A sewer crawler has a greased gear case in each flank, and this cover closes it and holds the outer wheel bearings. The two flanks are the same, turned half round, and 300 covers are needed a year. From the middle axle, in the flank's face: axles lie at 0 and 105 mm each way, each with a 15 x 24 x 5 bearing and, outside it, a 15 x 24 x 7 shaft seal. Idler pins of 9.96 mm at 52.5 mm each way stand 3.8 mm out of the face. The case's opening is five joined circles of radius 28.3 on these centres, with an O-ring in the flank reaching 3.2 mm beyond them. The flank offers 141 mm each way, 33 mm down and 37 mm up. The wheels start 8 mm out, with a recess 34 across and 6 deep round each axle. Inside is 0.8 bar, outside up to 10 m of water; a bearing carries up to about 300 N.

The cover must hold three bearings in line with the case and stay tight, so one milled piece of 6061 carries all the bores. Anodising protects it from sewage.

The plate is 6 mm thick. That is enough for a bearing seat 5.1 mm deep but not for the seal as well, so a boss 31 mm across and 7 mm high stands round each axle. It runs inside the wheel's recess with 1.5 mm round it and 1 mm at its end. A 21 mm bore between the two seats leaves a shoulder for each.

Two blind 10 mm bores take the ends of the idler pins, so that the pins are held at both ends instead of bending from one.

Twelve countersunk M4 screws follow the opening outside the O-ring. The fill pushes with at most 267 x 57 x 0.08 = 1.2 kN, about 100 N a screw. The outline and holes are symmetrical about the middle axle, so one part fits both flanks.

The part in FreeCAD (millimetres):

```python
"""Side cover. Origin on the middle axle, in the inner face."""

import FreeCAD as App
import Part
from FreeCAD import Vector

WHEEL_D = 100
AXLE_Z = WHEEL_D / 2
AXLE_PITCH = 105
CLEAR = {2: 2.4, 2.5: 2.9, 3: 3.4, 4: 4.5, 5: 5.5, 6: 6.6, 8: 9}
SINK = 2.24  # ISO 10642 head over thread diameter
LEAD_IN = 0.4
RING_PRESS = 0.02
B6802 = (15, 24, 5)
BODY_FRONT = -36
BODY_BOTTOM = 17
SHOULDER_D = 21  # behind a 6802 bearing
AXLES = [k * AXLE_PITCH for k in range(3)]
IDLERS = [(k + 0.5) * AXLE_PITCH for k in range(2)]
WAISTS = [(k + 0.5) * AXLE_PITCH / 2 for k in range(4)]
SIDE_SCREWS = [(y, AXLE_Z + dz) for y in (-28, *WAISTS, AXLES[2] + 28) for dz in (-25, 25)]
SIDE_T, SIDE_TOP, SIDE_R, SEAL_BOSS_D, SEAL_BOSS_H = 6, 86.5, 6, 31, 7
AXLE_SEAL, AXLE_FLOAT = (15, 24, 7), 0.1  # two lips back to back
BUSH = (10, 14, 10)
UP = Vector(0, 0, 1)
DOWN = Vector(0, 0, -1)


def rounded(u0, u1, v0, v1, height, r):
    """A plate on z = 0 with rounded corners."""
    plate = Part.makeBox(u1 - u0, v1 - v0, height, Vector(u0, v0, 0))
    corners = [e for e in plate.Edges if abs(e.CenterOfMass.z - height / 2) < 0.01]
    return plate.makeFillet(r, corners)


def turned(profile):
    """A solid about z through corners (radius, z)."""
    points = [Vector(r, 0, z) for r, z in profile]
    face = Part.Face(Part.makePolygon(points + points[:1]))
    return face.revolve(Vector(0, 0, 0), Vector(0, 0, 1), 360)


def holes(shape, points, out, profile):
    """Holes whose mouths lie at the points and face out; the profile is (radius, depth) from the mouth down."""
    tool = turned([(0, 0), *((r, -depth) for r, depth in profile), (0, -profile[-1][1])])
    turn = App.Rotation(UP, out)
    return shape.cut([tool.transformed(App.Placement(Vector(*point), turn).toMatrix()) for point in points])


def seat(d, depth, lead_in=LEAD_IN):
    return [(d / 2 + lead_in, 0), (d / 2, lead_in), (d / 2, depth)]


def bearing_seat(d, depth):
    return seat(d - RING_PRESS, depth)


def countersunk(m, through):
    return [(SINK * m / 2, 0), (CLEAR[m] / 2, (SINK * m - CLEAR[m]) / 2), (CLEAR[m] / 2, through)]


axles, top = [y - AXLES[1] for y in AXLES], SIDE_T + SEAL_BOSS_H
cover = rounded(BODY_FRONT - AXLES[1], AXLES[1] - BODY_FRONT, BODY_BOTTOM - AXLE_Z, SIDE_TOP - AXLE_Z, SIDE_T, SIDE_R)
cover = cover.makeChamfer(0.5, [e for e in cover.Edges if e.CenterOfMass.z > SIDE_T - 0.01])
bosses = [Part.makeCylinder(SEAL_BOSS_D / 2, SEAL_BOSS_H, Vector(u, 0, SIDE_T)) for u in axles]  # seal bosses
cover = cover.multiFuse(bosses).removeSplitter()
cover = holes(cover, [(u, 0, 0) for u in axles], DOWN, bearing_seat(B6802[1], B6802[2] + AXLE_FLOAT) + [(SHOULDER_D / 2, B6802[2] + AXLE_FLOAT), (SHOULDER_D / 2, top)])
cover = holes(cover, [(u, 0, top) for u in axles], UP, seat(*AXLE_SEAL[1:]))
cover = holes(cover, [(y - AXLES[1], 0, 0) for y in IDLERS], DOWN, seat(BUSH[0], 4.3))
cover = holes(cover, [(y - AXLES[1], z - AXLE_Z, SIDE_T) for y, z in SIDE_SCREWS], UP, countersunk(4, SIDE_T))

result = cover.removeSplitter()
Part.show(result)
```
